Please design the seal between a motor's terminal box and its housing. It keeps splash and oil mist out to IP65; 3,000 a year.

Datum is the centre of the box, x along the motor. Its base runs from x = −50.3 to 51 and is 65.6 mm wide. The housing offers a flat band only 63 mm wide, with edges rounded by 0.6 mm. Metal pads hold the two faces 1.6 mm apart. They stand round four M4 screws at x = 28 and −40, y = ±19, and round an earth screw at (27, −5.5), in spot faces of 8 mm that must stay bare. Cable passages lie at (−16, −4), 24 x 8 mm, and (−20, 15), 13 mm across. The four screws can spare about 1 kN each for squeezing the seal.

If the seal runs outside every screw and passage, none of them needs sealing by itself. So it is a plain rectangular frame, cut from nitrile sheet, which stands up to oil, on a steel-rule die.

The outside is 100.6 x 65.6 mm, which follows the box's base to within 0.7 mm. The frame is 6 mm wide and leaves an opening of 88.6 x 53.6 mm. That just clears the outermost spot faces, by 0.3 mm.

A 2 mm sheet in the 1.6 mm gap is squeezed by 20%, and the pads stop it there however hard the screws are pulled. At roughly 1.5 MPa over the 1,470 mm² that lies on the housing's flat band, it takes about 2.2 kN, or 0.55 kN a screw. A gasket over the whole base would need far more.

The long sides overhang the housing's narrow band, so only about 4 mm of their width is pressed. That is where I would look first in the water-jet test for IP65.

CAD program (CadQuery, mm):

```python
"""Box gasket. A narrow frame round all holes in the floor, which four M4 screws can squeeze."""

from math import radians, tan
import cadquery as cq

BOX_L = 102
BOX_W = 67
BOX_H = 45.5
BOX_R = 3
BOX_RIM_H = 5
BOX_DRAFT = 1
GASKET_T = 2
GASKET_W = 6


def slope(length, angle):
    return length * tan(radians(angle))


shrink = 2 * slope(BOX_H - BOX_RIM_H, BOX_DRAFT)
outer = (
    cq.Workplane("XY")
    .rect(BOX_L - shrink, BOX_W - shrink)
    .extrude(GASKET_T)
    .edges("|Z")
    .fillet(BOX_R)
)
opening = (
    cq.Workplane("XY")
    .rect(BOX_L - shrink - 2 * GASKET_W, BOX_W - shrink - 2 * GASKET_W)
    .extrude(GASKET_T)
    .edges("|Z")
    .fillet(BOX_R)
)
gasket = outer.cut(opening)

result = gasket
```
